Splash water must not get past the cable into a plug's terminal space. One seal has to do for every cable from 11 to 25 mm across, and the electrician has a knife.

It sits in an internal wall of the plug's neck, 2.5 mm thick, with a 29.6 mm hole. Measured from the wall's cable-side face, the terminals begin 51 mm inside, and the four cores need most of that room to spread. On the cable side a clamp ring stands on the same face, with a 32.2 mm bore and 6.5 mm high; the seal should keep that ring from falling out while its nut is off. Eight lugs on that face, 1.5 mm high, keep the ring from turning; they leave a circle of 33.2 mm free for the seal. The clamp takes all pull on the cable, but the cable may slip round in the seal when the plug is closed. Outdoor use, with sun and frost. Quantity: 50,000 a year.

EPDM stands weather and stretches far enough, so the seal is a pressed rubber grommet that works by its own stretch and not by the clamp's force.

It buttons into the wall. The waist is 30.4 mm across in the 29.6 mm hole, between a small bead on the terminal side and a cuff on the other. The cuff is 33 mm across and 4 high, and pinches the clamp ring's bore.

A single 10 mm sleeve would stretch to 2.5 times its bore at 25 mm. So the inside is a stepped funnel with sleeves of 19, 14 and 10 mm bore, each 3.5 mm long and 1.4 thick. The electrician cuts it back for cable of 20 to 25 or 15 to 20 mm, and leaves it whole for 11 to 15. The sheath is then at least 1 mm larger than its sleeve. The funnel reaches 23 mm inward, which leaves 28 mm for the cores.

The model, in build123d:

```python
"""Cable seal. A stepped grommet, buttoned into the grip's seat; its last sleeve is stretched round the sheath, and its cuff keeps the collet in place."""

from build123d import *

PLAY = 0.2  # between moulded pieces
CABLE_HOLE = 25.6  # into nut and seal, for cable of 11 to 25
SEAT_T = 2.5
SEAT_HOLE = 29.6
DOG_H = 1.5  # the lugs on the wall; the cuff narrows beside them
SLEEVE_BORES = (19, 14, 10)  # the seal is cut back to the step that suits the cable: 20 to 25, 15 to 20 or 11 to 15
SLEEVE_L, SLEEVE_T = 3.5, 1.4
CUFF_L, SEAL_SQUEEZE = 4, 0.4
COLLET_BORE = 32.2


def turned(points, rounds=None):
    """A body of revolution from (radius, z) corners; rounds gives a radius by the corner's number."""
    with BuildPart(mode=Mode.PRIVATE) as body:
        with BuildSketch(Plane.XZ) as outline:
            Polygon(*points, align=None)
            for corner, radius in (rounds or {}).items():
                fillet(outline.vertices().sort_by_distance((*points[corner], 0))[0], radius)
        revolve(axis=Axis.Z)
    return body.part


def seal_steps():
    """The stepped funnel inside the cable seal, as radius and z."""
    corners = [(CABLE_HOLE / 2, SEAT_T + 1.5)]
    for bore in SLEEVE_BORES:
        r, z = corners[-1]
        corners += [(bore / 2, z + r - bore / 2 + length) for length in (0, SLEEVE_L)]
    return corners


hole, waist, cuff = CABLE_HOLE / 2, SEAT_HOLE / 2 + SEAL_SQUEEZE, COLLET_BORE / 2 + SEAL_SQUEEZE
outside = [(r + SLEEVE_T, z + SLEEVE_T / 2) for r, z in seal_steps()]
with BuildPart() as seal:
    add(turned([(hole, -1), (hole + 1.5, -CUFF_L), (cuff - 0.8, -CUFF_L), (cuff, 1 - CUFF_L), (cuff, -DOG_H), (cuff - PLAY, 0),
                (waist, 0), (waist, SEAT_T), (waist + 0.4, SEAT_T + PLAY), (waist + 0.4, SEAT_T + 0.7), *outside, *seal_steps()[::-1]]))

result = seal.part
```
